Please design the wheel for the first reduction of a small travel drive, 30:1. Take the middle of the mesh as datum.

The worm is C45 steel, single start, right-hand, module 1, 12 mm pitch diameter, and turns at up to 4,000 rpm. Its axis crosses the wheel's shaft at right angles, 21 mm away. The shaft is 9.96 mm, with a 3 mm cross hole 9.5 mm in front of the datum. A fixed thrust washer, 15.8 mm across, has its face 16 mm in front; the wheel should run against it with about 0.2 mm of end play, as the shaft has no shoulder there.

At the motor's rated torque the wheel carries 0.8 N m. It runs in semi-fluid grease. 600 a year.

A steel worm sliding at this speed wants bronze against it, so the wheel is turned from phosphor bronze bar and hobbed.

Thirty teeth of module 1 give a 30 mm pitch circle, which with the 12 mm worm makes the 21 mm centres. The teeth lean 4.8 degrees to match the worm's lead. They are 10 mm wide and cut straight across without a throat: the load is only 0.8 / 0.015 = 53 N, and a plain tooth doesn't mind the shaft's end play. They are cut 0.2 mm thin for backlash.

A 20 mm hub runs forward to 15.8 mm from the datum. That leaves 0.2 mm to the thrust washer, so the hub's end serves as the shaft's missing collar. It also gives 5 mm of metal round the bore for the 3 mm spring pin, drilled 9.5 mm from the datum and clear of the teeth.

The model, in build123d:

```python
"""Fast worm wheel. Its shaft's axis is z, which points forward from the middle of the mesh."""

import math
from dataclasses import dataclass
from build123d import *

UP = (0, 0, 1)
LEFT = (-1, 0, 0)
SIDES = (-1, 1)
COARSE = {2.5: 0.45, 3: 0.5, 4: 0.7, 5: 0.8, 6: 1, 8: 1.25}  # ISO 261 pitches
POINT = 0.3  # length of a 118 degree drill's point, in diameters


@dataclass(frozen=True)
class Holes:
    """Like holes: their mouths, the way they run, their size and their full depth."""
    at: list
    way: tuple
    d: float
    depth: float
    kind: str = "drilled"  # or flat, reamed, bored, tapped
    lead: float = 0  # chamfer at the mouth
    fine: float = 0  # pitch of a fine thread
    runout: float = 2  # pitches that the drill goes deeper than the tap
    lead_angle: float = 90  # of the chamfer's cone

    @property
    def lead_depth(self):
        return self.lead / math.tan(math.radians(self.lead_angle / 2))

    @property
    def pitch(self):
        return self.fine or COARSE[self.d]

    @property
    def pilot(self):
        """Diameter and depth of the drilled hole."""
        if self.kind == "tapped":
            return round(self.d - self.pitch + 0.01, 1), self.depth + self.runout * self.pitch
        if self.kind in ("reamed", "bored"):
            return round(self.d - 0.2, 1) if self.d <= 13 else round(self.d) - 0.5, self.depth + 1
        return self.d, self.depth


@dataclass(frozen=True)
class Turned:
    """A round piece along z. A step is (diameter, end), or (diameter, end, diameter at the end) for a taper."""
    start: float
    steps: list
    bore: list = ()
    edge: float = 0.4  # lead-in chamfer at ends and shoulders

    @property
    def end(self):
        return self.steps[-1][1]

    def span(self, k):
        """Where step k begins and ends."""
        return self.steps[k - 1][1] if k else self.start, self.steps[k][1]

    def corners(self, inside=False):
        """(radius, z) along the outside or the bore."""
        steps, out = (self.bore, -1) if inside else (self.steps, 1)
        if not steps:
            return [(0, self.start), (0, self.end)]
        starts = [self.start, *(step[1] for step in steps)]
        spans = [(step[0] / 2, z, step[2 if len(step) > 2 else 0] / 2, step[1]) for step, z in zip(steps, starts)]
        points = []
        for k, (r0, z0, r1, z1) in enumerate(spans):
            def broken(j, side):
                if r0 != r1 or z1 - z0 < 2.5 * self.edge:
                    return False
                return not 0 <= j < len(spans) or (out * (r0 - spans[j][side]) > 2 * self.edge and spans[j][3] - spans[j][1] > 2.5)
            points += [(r0 - out * self.edge, z0), (r0, z0 + self.edge)] if broken(k - 1, 2) else [(r0, z0)]
            points += [(r1, z1 - self.edge), (r1 - out * self.edge, z1)] if broken(k + 1, 0) else [(r1, z1)]
        return [p for p, before in zip(points, [None, *points]) if p != before]


@dataclass(frozen=True)
class Gear:
    module: float
    teeth: int
    width: float
    backlash: float = 0.08
    worm_d: float = 0  # pitch diameter of the single-start worm that drives it

    @property
    def d(self):
        return self.module * self.teeth

    @property
    def tip(self):
        return self.d + 2 * self.module

    @property
    def pitch(self):
        return math.pi * self.module

    @property
    def helix(self):
        return math.degrees(math.atan(self.module / self.worm_d)) if self.worm_d else 0


PRESSURE_ANGLE = 20
PIN_D = 3
FAST_GEAR = Gear(1, 30, 10, 0.2, worm_d=12)
SLOW_GEAR = Gear(1.25, 23, 10, 0.2, worm_d=13.25)
MOTOR_Y = -22
CASE_Y = (-52, 98)
BUSH_BORE = 10
BUSH_SHANK = 13
THRUST_T = 1
END_PLAY = 0.2
HUB_D, HUB_END, HUB_PIN = 20, 13.8, 9.5  # worm wheel hubs, from the middle of the teeth; this wheel's ends at FAST_HUB_END instead
INSET = BUSH_SHANK + THRUST_T + END_PLAY  # from a face of the gearcase to a slow shaft's shoulder
FAST_HUB_END = MOTOR_Y - CASE_Y[0] - INSET  # this hub's end is the front thrust collar of the wheel's shaft
FAST_WHEEL, SLOW_WHEEL = (Turned(-g.width / 2, [(g.tip, g.width / 2), (HUB_D, end)], [(bore, end)])
                          for g, end, bore in ((FAST_GEAR, FAST_HUB_END, BUSH_BORE), (SLOW_GEAR, HUB_END, 12)))
HUB_PIN_HOLE = Holes([(HUB_D / 2, 0, HUB_PIN)], LEFT, PIN_D, HUB_D)


def aim(at, z, x=None):
    """The place whose z axis, and x axis if given, point those ways."""
    return Plane(origin=at, x_dir=x, z_dir=z).location


def outline(points, plane=Plane.XY):
    with BuildSketch(plane) as sketch:
        with BuildLine():
            Polyline(*points, close=True)
        make_face()
    return sketch.sketch


def turn(profile, mode=Mode.ADD):
    revolve(outline(profile.corners() + profile.corners(inside=True)[::-1], Plane.XZ), Axis.Z, mode=mode)


def drill(*groups):
    """Cuts these holes in the part that is being built. Threads are plain, at the major diameter."""
    for holes in groups:
        r, (pilot_d, pilot_depth) = holes.d / 2, holes.pilot
        point = 0 if holes.kind in ("flat", "bored") else POINT * pilot_d
        corners = [(0, 0), (r + holes.lead, 0), (r, holes.lead_depth), (r, holes.depth), (pilot_d / 2, holes.depth), (pilot_d / 2, pilot_depth), (0, pilot_depth + point)]
        cutter = revolve(outline(list(dict.fromkeys(corners)), Plane.XZ), Axis.Z, mode=Mode.PRIVATE)
        with Locations(*[aim(at, holes.way) for at in holes.at]):
            add(cutter, mode=Mode.SUBTRACT)


def gear_outline(gear):
    """Involute teeth, the first on +x."""
    pitch_r, tip_r, root_r = gear.d / 2, gear.tip / 2 + 0.05, gear.d / 2 - 1.25 * gear.module
    base_r = pitch_r * math.cos(math.radians(PRESSURE_ANGLE))
    foot_r = max(base_r, root_r)

    def involute(r):
        angle = math.acos(min(base_r / r, 1))
        return math.tan(angle) - angle

    def flank(tooth, side, r):
        angle = math.tau * tooth / gear.teeth + side * ((gear.pitch / 2 - gear.backlash) / gear.d + involute(pitch_r) - involute(r))
        return r * math.cos(angle), r * math.sin(angle)

    with BuildSketch() as sketch:
        with BuildLine():
            for k in range(gear.teeth):
                for side in SIDES:
                    ThreePointArc(*(flank(k, side, r) for r in (foot_r, pitch_r, tip_r)))
                    if foot_r > root_r:
                        Line(flank(k, side, root_r), flank(k, side, foot_r))
                Line(flank(k, -1, tip_r), flank(k, 1, tip_r))
                Line(flank(k, 1, root_r), flank(k + 1, -1, root_r))
        make_face()
    return sketch.face()


def hob(gear):
    """Cuts teeth in the blank that is being built; the middle of their width is z = 0."""
    twist = math.degrees(gear.width * math.tan(math.radians(gear.helix)) / (gear.d / 2))
    face = Pos(0, 0, -gear.width / 2) * Rot(0, 0, -twist / 2) * gear_outline(gear)
    gaps = Face(Wire.make_circle(gear.tip, Plane.XY.offset(-gear.width / 2)), [face.outer_wire()])
    if twist:
        add(Solid.extrude_linear_with_rotation(gaps, (0, 0, -gear.width / 2), (0, 0, gear.width), twist), mode=Mode.SUBTRACT)
    else:
        extrude(gaps, gear.width, dir=UP, mode=Mode.SUBTRACT)


blank = FAST_WHEEL
gear = FAST_GEAR

with BuildPart() as wheel:
    turn(blank)
    hob(gear)  # helical teeth without a throat
    drill(HUB_PIN_HOLE)

result = wheel.part
```
